A rubber wiper, 1.1 mm thick, closes each end of a small guide carriage. Left to itself it would curl, and it would creep under its screws. We need a stiffener moulded into its back, against a flat plastic cap.

From the rail's middle and foot:
- The rubber is 26.4 wide and spans 3.2 to 12.6 up, with 1.5 mm bevelled top corners. It should wrap the stiffener's outer edge by at least 0.5 mm.
- The rail is 12 wide and 8 high, with 0.5 mm bevelled top corners; leave the rubber 1 mm free around it to flex.
- Two M2 screws at (±7.3, 10.2), with 4 mm heads, press with about 150 N each.
- A grease needle of 1.2 mm passes at (0, 10.5).
- 0.4 mm wires lie in grooves in the cap, from 4.78 to 11.5 out at 5.5 up, then up to 7.3. The stiffener must keep them there.

Rubber has to bond to it. 400,000 a year.

The job is to spread two screw loads and stay flat in very little depth. A 0.3 mm sheet of DC01 steel leaves 0.8 mm of the seal's thickness for rubber. At this volume it is blanked and pierced in a progressive die, then tumbled, phosphated black and coated with a bonding agent so that the rubber bonds.

The shape is a U around the rail. Its opening is 14.4 mm wide and reaches 9.2 mm up, 1.2 mm clear of the rail's sides and top. The legs run from 7.2 to 12.5 mm out, so they cover the wires' bent ends. The outer edge lies 0.7 mm inside the rubber's.

The opening's upper corners have a 2.4 mm radius. A square corner would fall 1.0 mm from the screw's centre, inside the 2.2 mm hole; the radius leaves about 0.7 mm of steel. It also stays 1.01 mm clear of the rail's bevelled corners. A 2.5 mm radius would come within 0.97 mm of them, 0.03 mm short of the 1 mm that the rubber needs. Each head overhangs the core's top edge by 0.3 mm and still bears on about 8.2 mm². The pressure is 150 / 8.2 = 18 MPa, which is light for steel. The grease hole is 1.4 mm.

The model, in build123d:

```python
"""Seal core."""

from build123d import *

RAIL_W = 12
RAIL_H = 8
SCREW_X, SCREW_Y = 7.3, 10.2
SCREW_HOLE = 2.2
CAP_W = 26.6
CAP_TOP = 12.7
CAP_BOTTOM = 3.1
SHOULDER = 1.5
HEEL = 0.7
BLEND_R = 0.6
OIL_Y = 10.5
OIL_D = 1.4
CORE_T, CORE_INSET, CORE_PLAY, CORE_R = 0.3, 0.8, 1.2, 2.4
SCREWS = [(side * SCREW_X, SCREW_Y) for side in (-1, 1)]
UP = (Align.CENTER, Align.MIN)


def cap_outline(inset=0):
    with BuildSketch() as outline:
        with Locations((0, CAP_BOTTOM + inset)):
            Rectangle(CAP_W - 2 * inset, CAP_TOP - CAP_BOTTOM - 2 * inset, align=UP)
        chamfer(outline.vertices().group_by(Axis.Y)[-1], SHOULDER)
        chamfer(outline.vertices().group_by(Axis.Y)[0], HEEL)
        fillet(outline.vertices(), BLEND_R)
    return outline.sketch


with BuildPart() as core:
    with BuildSketch() as blank:
        add(cap_outline(CORE_INSET))
        RectangleRounded(RAIL_W + 2 * CORE_PLAY, 2 * (RAIL_H + CORE_PLAY), CORE_R, mode=Mode.SUBTRACT)
        fillet(blank.vertices().group_by(Axis.Y)[0].sort_by_distance((0, 0))[:2], BLEND_R)
        with Locations(SCREWS):
            Circle(SCREW_HOLE / 2, mode=Mode.SUBTRACT)
        with Locations((0, OIL_Y)):
            Circle(OIL_D / 2, mode=Mode.SUBTRACT)
    extrude(amount=CORE_T)

result = core.part
```
